The visible centre of a garden robot's driven wheel joins a metal hub to a soft tyre, and carries 3 N m and 120 N outdoors. Depths count inward from its outer face: the hub, a hexagon 18.2 mm across flats at 10 mm deep and 19 mm at 25.5 mm, ends in a 24 mm flange at 28 mm, and a 24 mm washer presses at 10 mm. The tyre's inside has a radius of 84.4 mm and a back wall at 28 mm, through which three 4.2 mm screws come at a radius of 58 mm; three claws reach in to 76.4 mm just behind the outer face. Midway between the claws, in line with the screws, the tyre's front edge has three gaps, open outward and 2.5 mm deep, 52 mm wide at the inside and 39 mm at the outside. A cap of 79 mm radius, with six notches down to a radius of 67.5 mm, closes the front and snaps in by four legs 10 mm wide at (±26, ±25).

Moulding the core straight over the hub removes a joint: the hexagon drives it, and flange and washer trap it endwise. PP is light, tough and indifferent to wet grass. Sunlight makes plain PP brittle, so the grade must be UV-stabilised.

The front is a dish 10 mm deep with a 2.5 mm floor, so washer and nut sit below the cap. The floor has four slots, and the cap's legs catch beneath it.

Six ribs, 2 mm thick and 15 mm deep, run from the 27.4 mm boss out to the dish's edge, because the dish lies at the front while the hub reaches to the back. Three bosses take the tyre's screws.

The ring's face is notched for the tyre's claws, so the torque needn't go through the screws alone: 3,000 / (3 x 80) is 12.5 N per claw. Between the claws, three pads run out to 89.3 mm with their tips falling by 1 mm.

The part in build123d (millimetres):

```python
"""Wheel core. z runs outward from its outer face, so depths are negative."""

import math
from functools import cache
from build123d import *

ADD, CUT, KEEP = Mode.ADD, Mode.SUBTRACT, Mode.INTERSECT
PILOT = 3.3
BOSS = 8.6
CLIP_W = 10
CLIP_T = 1.5
CLIP_BARB = 0.7
CAP_R = 79
NOTCH_R = 67.5
NOTCH_IN = 13
NOTCH_OUT = 23.5
CAP_LEGS = [(x, 25) for x in (-26, 26)]
RING_R, PAD_R, PAD_BEVEL, CLAW_R = 84, 89.3, 1, 76  # the light ring, its three pads and the fall of their tips, and the tread's three claws
DISH_Z, CORE_WALL, HUB_END = -10, 2.5, -28
WHEEL_HUB_FLATS, WHEEL_HUB_FLANGE, WHEEL_HUB_DRAFT, CORE_HUB_D = 19, (24, 2.5), 1.5, 27.4  # the metal hub in the core takes the nut's clamp, and passes 3 N m on at 3 MPa
TREAD_W = 31
TREAD_BACK = 3
WHEEL_SCREW_R = 58


def both(half, flip=1):
    """A whole outline from its half; flip says which coordinate is mirrored."""
    return [*half, *(tuple(-v if k == flip else v for k, v in enumerate(p)) for p in half[::-1] if p[flip])]


def pairs(spots):
    """Each place on the left and on the right."""
    return [(p[0], side * p[1], *p[2:]) for p in spots for side in (-1, 1)]


def oblong(x0, x1, y0, y1, r=0):
    return [(x0, y0, r), (x1, y0, r), (x1, y1, r), (x0, y1, r)]


def polar(r, degrees):
    return r * math.cos(math.radians(degrees)), r * math.sin(math.radians(degrees))


def slope(degrees):
    return math.tan(math.radians(degrees))


def outline(corners, grow=0.0):
    """A sketch through corners (u, v) or (u, v, radius), set out all round by grow."""
    if sum(a[0] * b[1] - a[1] * b[0] for a, b in zip(corners, [*corners[1:], corners[0]])) < 0:
        corners = corners[::-1]
    points, runs = [Vector(c[0], c[1]) for c in corners], []
    for k, (here, corner) in enumerate(zip(points, corners)):
        come, go = (here - points[k - 1]).normalized(), (points[(k + 1) % len(points)] - here).normalized()
        turn = math.atan2(come.cross(go).Z, come.dot(go))
        out = (come + go).normalized().cross(Vector(0, 0, 1))
        tip = here + out * (grow / math.cos(turn / 2))
        if len(corner) < 3 or not corner[2]:
            runs.append([tip])
            continue
        r = max(corner[2] + math.copysign(1, turn) * grow, 0.3)
        back = r * abs(math.tan(turn / 2))
        runs.append([tip - come * back, tip - out * math.copysign(r / math.cos(turn / 2) - r, turn), tip + go * back])
    edges = []
    for run, after in zip(runs, [*runs[1:], runs[0]]):
        edges += [Edge.make_three_point_arc(*run)] if len(run) == 3 else []
        edges.append(Edge.make_line(run[-1], after[0]))
    return Face(Wire(edges))


def pad(corners, start, end, draft=1.0, grow=0.0, mode=ADD, on=Plane.XY):
    """A feature with this outline at start, which narrows by the draft toward end."""
    first = on.offset(start) * outline(corners, grow)
    if not draft:
        return extrude(first, amount=end - start, dir=on.z_dir, mode=mode)
    return loft([first, on.offset(end) * outline(corners, grow - abs(end - start) * slope(draft))], ruled=True, mode=mode)


def pegs(spots, d, start, end, draft=1.0, mode=ADD, on=Plane.XY):
    """Round bosses or holes, d across at start, which narrow by the draft toward end."""
    way, length = on.z_dir * math.copysign(1, end - start), abs(end - start)
    bases = [Plane(on.from_local_coords((p[0], p[1], start)), x_dir=on.x_dir, z_dir=way) for p in spots]
    add([Solid.make_cone(d / 2, d / 2 - length * slope(draft), length, b) if draft else Solid.make_cylinder(d / 2, length, b) for b in bases], mode=mode)


def pilots(spots, mouth, end, d=PILOT, on=Plane.XY):
    """Holes for thread-forming screws, with the draft of their core pins."""
    pegs(spots, d + 0.04, mouth + math.copysign(0.5, mouth - end), end, 0.52, CUT, on)


def turned(profile, mode=ADD, at=(0, 0)):
    """A feature revolved about z from corners (r, z)."""
    return revolve(Pos(at[0], at[1]) * (Plane.XZ * outline(profile)), Axis((at[0], at[1], 0), (0, 0, 1)), mode=mode)


def hexagon(flats, start, end, mode=ADD, draft=0.0):
    pad([polar(flats / math.sqrt(3), a) for a in range(0, 360, 60)], start, end, draft, mode=mode)


def snap_slot(x, y):
    """The slot that a snap leg goes through."""
    outer = y + math.copysign(CLIP_T / 2 + 0.1, y)
    return oblong(x - CLIP_W / 2 - 0.25, x + CLIP_W / 2 + 0.25, outer, outer - math.copysign(CLIP_T + CLIP_BARB + 0.6, y))


def ribs(lines, t, start, end, mode=ADD, on=Plane.XY, draft=0.5):
    """Straight ribs (u0, v0, u1, v1), t thick at start and thinner toward end."""
    plates = []
    for u0, v0, u1, v1 in lines:
        a, b = Vector(u0, v0), Vector(u1, v1)
        n = (b - a).normalized().cross(Vector(0, 0, t / 2))
        plan = [(p.X, p.Y) for p in (a + n, b + n, b - n, a - n)]
        plates.append(Solid.make_loft([(on.offset(z) * outline(plan, -abs(z - start) * slope(draft))).outer_wire() for z in (start, end)], ruled=True))
    add(plates, mode=mode)


def spun(corners, count, first=0.0):
    """An outline that is drawn along +x, repeated round the axis."""
    return [[(*tuple(Vector(p[0], p[1]).rotate(Axis.Z, first + k * 360 / count))[:2], *p[2:]) for p in corners] for k in range(count)]


def notch(depth_r, inner, outer):
    """A notch with sloping flanks, inner and outer being its half widths at its floor and 8 further out."""
    return both([(depth_r, inner, 2), (depth_r + 20, inner + (outer - inner) * 2.5)])


def dish(grow, floor):
    """The core's notched dish, which the cap closes."""
    with BuildPart() as form:
        pegs([(0, 0)], 2 * (CAP_R + grow), 1, floor, 0.6)
        for n in spun(notch(NOTCH_R, NOTCH_IN, NOTCH_OUT), 6, 30):
            pad(n, 1.5, floor - 1, -0.6, -grow, CUT)
    return form.part


def ring_pads():
    return spun(both([(NOTCH_R + 5, 33), (PAD_R + 3, 14)]), 3, 90)


def tread_claws():
    return spun(notch(CLAW_R, NOTCH_IN - 1, NOTCH_OUT + 3), 3, 30)


def wheel_screws():
    return [polar(WHEEL_SCREW_R, a) for a in (90, 210, 330)]


def wheel_hub_form():
    """The hub's outside: a hexagon that drives the core, and a flange that keeps the core against the washer."""
    flange, thick = WHEEL_HUB_FLANGE
    with BuildPart() as form:
        pegs([(0, 0)], flange, HUB_END, HUB_END + thick, WHEEL_HUB_DRAFT)
        hexagon(WHEEL_HUB_FLATS, HUB_END + thick, DISH_Z, draft=WHEEL_HUB_DRAFT)
    return form.part


def over_ring():
    """What lies before the ring's face, which falls away over the pads' tips."""
    with BuildPart() as room:
        turned([(0, 0), (RING_R + 0.3, 0), (PAD_R + 0.3, -PAD_BEVEL), (PAD_R + 40, -PAD_BEVEL), (PAD_R + 40, 40), (0, 40)])
    return room.part


@cache
def make_wheel_core():
    under, back = DISH_Z - CORE_WALL, TREAD_BACK - TREAD_W
    with BuildPart() as core:
        with BuildSketch(Plane.XY.offset(-CORE_WALL)):
            Circle(RING_R)
            add([outline(n) for n in ring_pads()])
            add([outline(n) for n in tread_claws()], mode=CUT)
            Circle(PAD_R, mode=KEEP)
        extrude(amount=CORE_WALL)
        add(dish(2.8, under))
        add(over_ring(), mode=CUT)
        add(dish(0.55, DISH_Z), mode=CUT)
        pegs([(0, 0)], CORE_HUB_D, DISH_Z, HUB_END, 0.6)
        ribs([(*polar(CORE_HUB_D / 2 - 1, a), *polar(CAP_R + 1, a)) for a in range(0, 360, 60)], 2, under + 1, back + 0.5)
        ribs([(*polar(CORE_HUB_D / 2 - 1, a), *polar(WHEEL_SCREW_R, a)) for a in (90, 210, 330)], 2, under + 1, under - 10)
        pegs(wheel_screws(), BOSS + 0.4, under + 1, back, 0.6)
        pilots(wheel_screws(), back, under)
        for x, y in pairs(CAP_LEGS):
            pad(snap_slot(x, y), under, DISH_Z + 1, 0, mode=CUT)
        add(wheel_hub_form(), mode=CUT)
    return core.part


result = make_wheel_core()
```
